- The main plate of a robot's forearm. It carries two servos, one driving the elbow and one the wrist.
- Datum: elbow axis; the wrist axis is parallel to it at x = 85 mm.
- Servos: they lie end to end with the outputs on the two axes. Each body is 41 x 20 mm and reaches 10 mm outward and 31 mm inward from its axis.
- Each flange lies behind the plate. Its M3 holes are 14 mm outward and 35 mm inward from the axis, 5 mm to either side of the centre line. A thin rib runs along the flange's centre line to the body.
- Beyond the wrist axis, a swinging part comes as close as 28 mm.
- Torque: up to 1.0 N m at each servo.
- Pupils fit and replace the servos by hand.
- 2,000 a year.

Everything here lies in one plane, so a flat laser-cut plate of 3 mm 5052 does the job without bends.

Each servo gets a window of 41.5 x 20.5 mm, 0.25 mm clear all round, so that its gear cover comes through and the flange lies flat. A 4 mm slit along the centre line clears the flange's rib. Each pair of screws shares one slot, 3.4 mm wide, which forgives small differences between servos.

The outline is 128 x 32 mm with round ends. It reaches 21.5 mm past each axis, which leaves 6.5 mm to the swinging part. Rails of 5.75 mm remain beside the windows. At 1.0 N m they see about 3 N/mm², so the plate is far stronger than it needs to be. Between the two inner slots there are 11.6 mm of metal, with a 3 mm hole in the middle.

The laser leaves sharp edges, and pupils' hands go round them at every change of servo. The order therefore asks for all edges on both faces to be deburred and rounded to about 0.3 mm. Tumbling does this to many plates at once, so the program leaves the edges square.

The part in OpenSCAD (millimetres):

```openscad
// Forearm front plate.

$fn = 96;

plate_t = 3;
m3_clear = 3.4;
play = 0.25;
servo_near = -10;
servo_far = 31;
servo_w = 20;
servo_hole_near = -14;
servo_hole_far = 35;
servo_hole_y = 5;
servo_mid = (servo_near + servo_far) / 2;
servo_l = servo_far - servo_near;
spare_hole_d = 3;
fore_l = 85;
fore_w = 32;
fore_overhang = 21.5;
seat_r = 0.8;

// Passes a standard servo's gear cover and flange ribs, with a slot for each pair of screws (49 x 10).
module servo_seat() {
    translate([servo_mid, 0]) {
        offset(r = seat_r)
            square([servo_l + 2 * play - 2 * seat_r, servo_w + 2 * play - 2 * seat_r], center = true);
        square([servo_hole_far - servo_hole_near, 4], center = true);
    }
    for (x = [servo_hole_near, servo_hole_far])
        hull()
            for (y = [-servo_hole_y, servo_hole_y])
                translate([x, y]) circle(d = m3_clear);
}

module fore_servos() {
    children();
    translate([fore_l, 0]) rotate(180) children();
}

module forearm_outline() {
    difference() {
        hull()
            for (x = [fore_w / 2 - fore_overhang, fore_l + fore_overhang - fore_w / 2])
                translate([x, 0]) circle(d = fore_w);
        translate([fore_l / 2, 0]) circle(d = spare_hole_d);
    }
}

linear_extrude(height = plate_t)  // tumbled after cutting: all edges rounded to about 0.3
    difference() {
        forearm_outline();
        fore_servos() servo_seat();
    }
```
